Under a parts washer's tank, a shelf holds a drain bucket or jugs, 200 N in all, and ties the four legs together against sway. The legs are angles whose inner faces form a rectangle of 974.6 x 433.6 mm. Each leg has a level slot, 14 x 7 mm, in both faces for an M6 screw. Measured from the rectangle's centre, the slots lie at ±449.5 mm along the long sides and ±179 mm along the short sides, all at one height. Dirty cleaner will drip on it. The maker builds 4,000 washers a year with one shelf each.

The shelf fills the rectangle between the legs, 974.6 x 433.6 mm, so its edges bolt face to face with them. It is 1 mm DC01, laser cut, with four edges folded down 25 mm, and powder coated against the drips.

The edges do two jobs. They give each leg two bolted faces at right angles, which is what stops sway, and they carry the load between the legs. Half of 200 N spread along an 899 mm span gives 100 x 899 / 8 = 11.2 Nm. A 25 mm edge with 25 mm of the top beside it has about 167 mm³, so it sees some 67 MPa. A heavy bucket will still dish the flat middle a little.

The 6.6 mm holes sit halfway down the edges. They are round, because the legs' slots already take up the error. The corners stay open, so they need no welding.

CAD program (CadQuery, mm):

```python
"""Shelf."""

import cadquery as cq

STAND_L, STAND_W = 977, 436
LEG_T = 1.2
M6_HOLE = 6.6
SHELF_BOLT = 39
SHELF_L, SHELF_W, SHELF_H, SHELF_T = STAND_L - 2 * LEG_T, STAND_W - 2 * LEG_T, 25, 1
CORNER_GAP = 0.6  # a flange stops this far short of the next bend


def folded(span, run, height, t):
    """A sheet of thickness t with its two edges across x turned down; its top is at z = 0."""
    outer = (
        cq.Workplane("XY", origin=(0, 0, -height))
        .box(span, run, height, centered=(True, True, False))
        .edges("|Y and >Z")
        .fillet(2 * t)
    )
    inner = (
        cq.Workplane("XY", origin=(0, 0, -height))
        .box(span - 2 * t, run, height - t, centered=(True, True, False))
        .edges("|Y and >Z")
        .fillet(t)
    )
    return outer.cut(inner)


def pan(length, width, height, t):
    """A panel with four edges turned down and open corners; its top is at z = 0."""
    setback = 2 * (2 * t + CORNER_GAP)
    ends = folded(length, width - setback, height, t)
    sides = folded(width, length - setback, height, t).rotate((0, 0, 0), (0, 0, 1), 90)
    return ends.union(sides)


shelf = pan(SHELF_L, SHELF_W, SHELF_H, SHELF_T)
for plane, span in (("XZ", STAND_L), ("YZ", STAND_W)):
    holes = (
        cq.Workplane(plane, origin=(0, 0, -SHELF_H / 2))
        .rarray(span - 2 * SHELF_BOLT, 1, 2, 1)
        .circle(M6_HOLE / 2)
        .extrude(STAND_L, both=True)
    )
    shelf = shelf.cut(holes)

result = shelf
```
